Two single-acting hydraulic cylinders raise a truck's mast. This is their piston rod, 600 a year.

- Barrel bore 45 mm. Oil acts under the piston only; the rod side is dry.
- Relief pressure 180 bar, so up to 28.6 kN of push.
- Stroke 1,700 mm.
- The lower end sits 6 mm deep in the piston and is held by an M12 screw from below.
- The upper end carries a flat 30 mm steel plate, held by an M12 countersunk screw. From the piston's top face to this plate is 2,210 mm.
- The mast's rails take all side load.
- The barrel is steadied sideways near its top. Its gland guides the rod 110 mm below the plate with the mast down, and so 1,810 mm below it at full lift.
- Gland, wiper and piston recess are made to suit the rod, in standard sizes.
- The rod stands bare in warehouse dust when raised, and the wiper must slide on over its upper end undamaged.

A long slender rod under push fails by buckling, so that sets the diameter. Taken as pinned at both ends over 2,210 mm, a 35 mm rod holds π² x 210,000 x 72,800 / 2,210² = 31 kN, just above the 28.6 kN at relief. A 32 mm rod would hold only 22 kN. Those 31 kN alone would be a thin margin, as lift cylinders are usually given about three times their push. But at full lift the gland steadies the rod 1,810 mm below the plate, and the plate, screwed flat to the rod's end, keeps that end square. The rod then buckles as if pinned over 0.7 x 1,810 = 1,267 mm, at 94 kN, which is 3.3 times the push at relief. With the mast down, the longest free length lies inside the barrel, 2,100 mm from piston to gland. The gland and the plate just above it keep its upper end square, so it buckles as if pinned over 0.7 x 2,100 = 1,470 mm, at 70 kN, or 2.4 times the push. That is less than three, but the barrel's wall, 5 mm from the rod all round, stops any bow there before it can grow.

The rod is sawn from hardened shafting, ground to 34.9 mm and hard-chromed, so dust does not score it and it does not rust. It is 2,216 mm long, including the 6 mm in the piston.

Both ends have M12 threads 26 mm deep, cut in the shafting's soft core. The upper end has a ground lead-in 2 mm long that narrows to 34 mm, so the wiper's lip slides on without being cut.

The part in FreeCAD (millimetres):

```python
"""Main rod."""

import FreeCAD as App
import Part
from FreeCAD import Vector

PITCH = {4: 0.7, 5: 0.8, 6: 1, 8: 1.25, 10: 1.5, 12: 1.75, 14: 1.5, 16: 2, 18: 1.5, 20: 1.5, 36: 1.5, 55: 1.5, 80: 1.5}
MAST_TOP = 2420
LIFT = 1700
MAIN_CYL = (45, 35)
MAIN_TOP = 2300
MAIN_SPACER = (42, 3, 390)
LEAD_IN = (1, 2)
MAIN_PISTON = MAIN_TOP - MAIN_SPACER[2] - LIFT


def tap(body, start, direction, d, depth):
    thread = Part.makeCylinder(d / 2, depth, start, direction)
    drill = Part.makeCylinder(round(d - PITCH[d], 1) / 2, depth + 2 * PITCH[d], start, direction)
    return body.cut(thread).cut(drill)


def chamfered(d, length, depth=LEAD_IN[0]):
    """A rod with a lead-in at its top, for a wiper or a bush."""
    straight = length - LEAD_IN[1]
    rod = Part.makeCylinder(d / 2, straight)
    lead_in = Part.makeCone(d / 2, d / 2 - depth, LEAD_IN[1], Vector(0, 0, straight))
    return rod.fuse(lead_in)


d = MAIN_CYL[1]
length = MAST_TOP - MAIN_PISTON + 6

result = chamfered(d - 0.1, length, 0.45)
result = tap(result, Vector(0, 0, 0), Vector(0, 0, 1), 12, 26)
result = tap(result, Vector(0, 0, length), Vector(0, 0, -1), 12, 26)

Part.show(result)
```
